The aft end of a submerged motor pod needs a cap that lets a 10 mm shaft out at 5,000 rpm, keeps water from following it in, and takes the impeller's thrust: 160 N forward, 20 N aft. Measure from the barrel's aft face. The barrel is 68 mm outside; its mouth is 57.4 mm wide for 6.4 mm, then tapers over 1.6 mm to 56 mm. Four M3 screws enter radially 4 mm ahead of the face, at 55°, 125°, 225° and 315°. The shaft's 10 x 26 x 8 mm bearing sits from 5 mm behind the face to 3 mm ahead. Against its aft side turns the shaft's circlip, 1 mm thick and 16 mm across its lugs. Two 10 x 22 x 7 mm lip seals go behind it. The impeller's 36 mm hub begins 29 mm behind the face, and water flows past the outside towards it. Motor windings begin 14 mm ahead. Salt water with sand; 600 a year.

Seals and bearing must run true to the barrel, so I turn the cap from 6061 and cut spigot, seal bore and bearing seat in one chucking. Anodising protects it.

From the front, the bearing drops into a 26 mm seat against a shoulder, and a circlip groove ahead of it holds it both ways. Forward thrust goes through that circlip and presses the cap's flange on the barrel's face, so the M3 screws carry none of it, only the small loads astern. Behind the shoulder the 22 mm bore takes both seals, with grease between them, and an 11 mm hole clears the shaft.

The spigot has a close pilot in the wide mouth and an O-ring groove further in. The groove leaves 2 mm for a 2.5 mm ring, a squeeze of a fifth. The screw holes are blind, as they lie on the wet side.

Outside, a cone brings 68 mm down to 36 mm, flush with the hub and 1 mm short of it, so the water reaches the blades without a step.

The model, in CadQuery:

```python
"""Tail cap. Holds both lip seals and the bearing that takes the thrust.

z runs forward along the shaft; the barrel's aft face is at z = 108 (POD_AFT).
"""

import cadquery as cq

PITCH = {3: 0.5, 4: 0.7, 5: 0.8, 8: 1.25, 16: 1.5}  # ISO metric threads
POD_D = 68
POD_AFT = 108
TAIL_BORE = 56
CAP_PLAY, CAP_SCREW_IN, CAP_THREAD, CAP_ANGLES = 0.06, 4, 7.5, (55, 125, 225, 315)
MOUTH_STEP = 0.7
MOUTH_L = 6.4
O_GROOVE_W = 3.15
O_GROOVE_DEEP = 2
TAIL_AFT, TAIL_FRONT, TAIL_GROOVE, TAIL_HOLE = 80, 121, 116, 11
SHAFT_D = 10
BEARING_D = 26
BEARING_W = 8
THRUST_BEARING_Z = 103
SEAL_D = 22
SEAL_Z = 83
BORE_CLIP = (27.2, 1.2, 1.3)
HUB_D = 36


def turned(*profile):
    """A solid turned about Z from (radius, z) corners."""
    return cq.Workplane("XZ").polyline(profile).close().revolve(360, (0, 0), (0, 1))


def band(inner, outer, z, wide):
    return turned((inner, z), (outer, z), (outer, z + wide), (inner, z + wide))


def drill_depth(d, deep):
    """How deep the core hole under a thread of that length is drilled."""
    return deep + 1.5 * PITCH[d] + 0.2


def tapped(d, deep):
    """The room of a blind tapped hole, down from z = 0."""
    core, floor = (d - PITCH[d]) / 2, -drill_depth(d, deep)
    return turned((0, 1), (d / 2, 1), (d / 2, -deep), (core, -deep), (core, floor), (0, floor - 0.6 * core))


TAIL_MOUTH = TAIL_BORE / 2 + MOUTH_STEP
TAIL_STEP = POD_AFT + MOUTH_L
TAIL_R = TAIL_MOUTH - CAP_PLAY / 2
TAIL_NECK = TAIL_BORE / 2 - CAP_PLAY
BEARING_R, CLIP_Z = BEARING_D / 2 + 0.005, THRUST_BEARING_Z + BEARING_W
TAIL_SPIGOT = [
    (TAIL_NECK - 0.5, TAIL_FRONT),
    (TAIL_NECK, TAIL_FRONT - 0.8),
    (TAIL_NECK, TAIL_STEP + 1),
    (TAIL_R, TAIL_STEP - 0.2),
    (TAIL_R, POD_AFT),
    (POD_D / 2, POD_AFT),
    (POD_D / 2, POD_AFT - 4),
]
TAIL_INSIDE = [
    (BEARING_R + 0.5, TAIL_FRONT),
    (BEARING_R, TAIL_FRONT - 1),
    (BEARING_R, THRUST_BEARING_Z),
    (SEAL_D / 2 + 0.4, THRUST_BEARING_Z),
    (SEAL_D / 2, THRUST_BEARING_Z - 1.2),
    (SEAL_D / 2, SEAL_Z),
    (TAIL_HOLE / 2, SEAL_Z),
    (TAIL_HOLE / 2, TAIL_AFT),
]

blank = turned(*TAIL_SPIGOT, (HUB_D / 2, TAIL_AFT), *TAIL_INSIDE[::-1])
hole = (
    tapped(3, CAP_THREAD)
    .rotate((0, 0, 0), (0, 1, 0), 90)
    .translate((TAIL_R, 0, POD_AFT + CAP_SCREW_IN))
)

cap = (
    blank
    .cut(band(TAIL_BORE / 2 - O_GROOVE_DEEP, POD_D, TAIL_GROOVE, O_GROOVE_W))
    .cut(band(SHAFT_D, BORE_CLIP[0] / 2, CLIP_Z, BORE_CLIP[2]))
)
for angle in CAP_ANGLES:
    cap = cap.cut(hole.rotate((0, 0, 0), (0, 0, 1), angle))

result = cap
```
